At each hip of an exoskeleton a bare motor rotor spins beside the wearer's forearm, sleeve and crutch. This part keeps them off it and lets the motor breathe.

Levels are in mm outward from the motor housing's end face; angles are from the circuit board's tab.

- Housing: 93 mm diameter, with M3 threads in its side at ±55° and ±125°, level -4.
- Rotor: 90 mm diameter, levels 3 to 20, up to 2970 rpm.
- The tab, 36 mm wide, leaves the housing between levels -5 and 1.6. A plug on it starts 48.5 mm from the axis and stands higher than the rotor's near edge.
- An arm may lean on the cover; it must not touch the rotor.
- No opening over the rotor may admit a finger.
- It comes off for service. Four a year.

The plug leaves 48.5 mm of radius and the housing takes 46.5, so the side wall has to be thin. I give it 0.2 mm of play on the radius and 1.6 mm of wall, which ends at 48.3. Printed PA12 is tough enough at that thickness to be leaned on, and four a year would never pay for a mould.

The cup overlaps the housing by 8 mm and takes four M3 screws from the side. Inside it clears the rotor by 1.7 mm all round and by 3 mm at the end. The end wall is 3 mm thick because that is where an arm presses, and its outer edge is rounded to 2.5 mm for the sleeve's sake.

Air passes through 18 radial slots, 16 by 3 mm, too narrow for a finger. A gap 41 mm wide in the rim lets the tab out and stops just past the rotor's near edge.

The part in CadQuery (millimetres):

```python
"""Rotor cap. It keeps the wearer's forearm and sleeve, the crutch and the cords off a hip's rotor.

Z points outward, and the motor housing's end face is at Z = 63. The tab points to +Y; the screws' angles count from +X.
"""

import math
import cadquery as cq

LEAD = 0.5  # lead-in chamfer
GEAR_FLANGE_D = 93
ROTOR_FROM = 66
ROTOR_TO = 83
TAB_W = 36
TAB_R = 78
GUARD_FROM, GUARD_PLAY, GUARD_WALL, GUARD_GAP, GUARD_END_T = 55, 0.4, 1.6, 3, 3  # the cap over each hip's rotor
GUARD_SCREW_LEVEL = 59
GUARD_SCREW_ANGLES = (35, 145, 215, 325)
GUARD_VENT, GUARD_VENTS, GUARD_VENT_R = (16, 3), 18, 34
GUARD_R = (GEAR_FLANGE_D + GUARD_PLAY) / 2 + GUARD_WALL
CLEAR = {3: 3.4, 4: 4.5, 5: 5.5, 6: 6.6, 8: 9}


def radial(angle, z):
    """A plane whose normal points away from the Z axis."""
    a = math.radians(angle)
    return cq.Plane(origin=(0, 0, z), xDir=(0, 0, 1), normal=(math.cos(a), math.sin(a), 0))


bore, roof = GUARD_R - GUARD_WALL, ROTOR_TO + GUARD_GAP
cap = (
    cq.Workplane("XZ")
    .polyline([(0, roof), (bore, roof), (bore, GUARD_FROM + LEAD), (bore + LEAD, GUARD_FROM), (GUARD_R, GUARD_FROM),
               (GUARD_R, roof + GUARD_END_T), (0, roof + GUARD_END_T)])
    .close()
    .revolve(360, (0, 0), (0, 1))
    .faces(">Z").edges().fillet(2.5)
)

tab_slot = (
    cq.Workplane("XY", origin=(0, 0, GUARD_FROM))
    .box(TAB_W + 5, TAB_R, ROTOR_FROM + LEAD - GUARD_FROM, centered=(True, False, False))
)
vents = (
    cq.Workplane("XY", origin=(0, 0, roof))
    .polarArray(GUARD_VENT_R, 0, 360, GUARD_VENTS)
    .slot2D(*GUARD_VENT)
    .extrude(GUARD_END_T)
)
cap = cap.cut(tab_slot).cut(vents)

for angle in GUARD_SCREW_ANGLES:
    screw_hole = (
        cq.Workplane(radial(angle, GUARD_SCREW_LEVEL))
        .workplane(offset=bore - 1)
        .circle(CLEAR[3] / 2)
        .extrude(GUARD_WALL + 2)
    )
    cap = cap.cut(screw_hole)

result = cap
```
